Connect a drone's motor to its folding propeller at up to 0.45 N m and 11,000 rpm, for 100 aircraft a year. The motor's 5 mm shaft stands out 8 mm and has a flat 0.5 mm deep; the blades' carrier begins 12 mm from the motor's face, is 10 mm thick, and has a 6.1 mm centre hole and a 2.1 mm hole 5.6 mm off centre for a drive pin. Behind it comes a spinner 16 mm across, with an M6 × 1 thread 12 mm deep, which clamps the carrier.

Clamping alone could slip when the motor starts or brakes, so torque and clamping are kept apart. The hub drives through a 2 mm pin, pressed 4 mm deep at radius 5.6. There 0.45 N m is 80 N, or 26 MPa in shear. The thread only has to hold the carrier down.

I turn body and stud in one piece from 7075 aluminium, so that the carrier runs true to the shaft. The body is 16 mm across, flush with the spinner, and 12 mm long. Its bore is 9 mm deep, 1 mm more than the shaft. Two M3 set screws face each other 4.5 mm from the motor end, one of them on the flat.

The stud is 19 mm long. Its first 6 mm are plain and centre the carrier. Then comes a 2 mm relief for the thread to run out, still inside the carrier, and 9 mm of the stud reach into the spinner.

The part in CadQuery (millimetres):

```python
"""Propeller hub."""

from math import radians, tan
import cadquery as cq

LEAD_IN = 0.4
M3 = dict(d=3, clear=3.4, sink=6.8)
SHAFT_D = 5
SHAFT_L = 8
PIN_D = 2
HUB_D, HUB_L, STUD_D, STUD_L, SET_SCREW_Y, DRIVE_PIN_R = 16, 12, 6, 19, 4.5, 5.6


def bore(d, z0, z1, point=118):
    """Half section of a drilled hole that opens at z0 and has its full size as far as z1."""
    tip = d / 2 / tan(radians(point / 2)) * (1 if z1 > z0 else -1)
    return [(0, z0), (d / 2, z0), (d / 2, z1), (0, z1 + tip)]


def turned(points, y=0):
    """A round piece about a vertical axis at y, from (radius, z) corners."""
    return cq.Workplane("XZ", origin=(0, y, 0)).polyline(points).close().revolve(360, (0, 0), (0, 1))


HUB_BORE_L, DRIVE_PIN_DEPTH, STUD_RELIEF = SHAFT_L + 1, 4.5, (6, 8)
PROP_HUB = [(0, 0), (HUB_D / 2 - LEAD_IN, 0), (HUB_D / 2, LEAD_IN), (HUB_D / 2, HUB_L), (STUD_D / 2, HUB_L), (STUD_D / 2, HUB_L + STUD_RELIEF[0]), (STUD_D / 2 - 0.65, HUB_L + STUD_RELIEF[0]),
            (STUD_D / 2 - 0.65, HUB_L + STUD_RELIEF[1]), (STUD_D / 2, HUB_L + STUD_RELIEF[1]), (STUD_D / 2, HUB_L + STUD_L - 0.7), (STUD_D / 2 - 0.7, HUB_L + STUD_L), (0, HUB_L + STUD_L)]

# The set screws face each other across the shaft bore, so one hole serves both
set_screws = cq.Workplane("YZ", origin=(0, 0, SET_SCREW_Y)).circle(M3["d"] / 2).extrude(HUB_D, both=True)

result = (
    turned(PROP_HUB)
    .cut(turned(bore(SHAFT_D, 0, HUB_BORE_L)))
    .cut(set_screws)
    .cut(turned(bore(PIN_D, HUB_L, HUB_L - DRIVE_PIN_DEPTH), y=DRIVE_PIN_R))
)
```
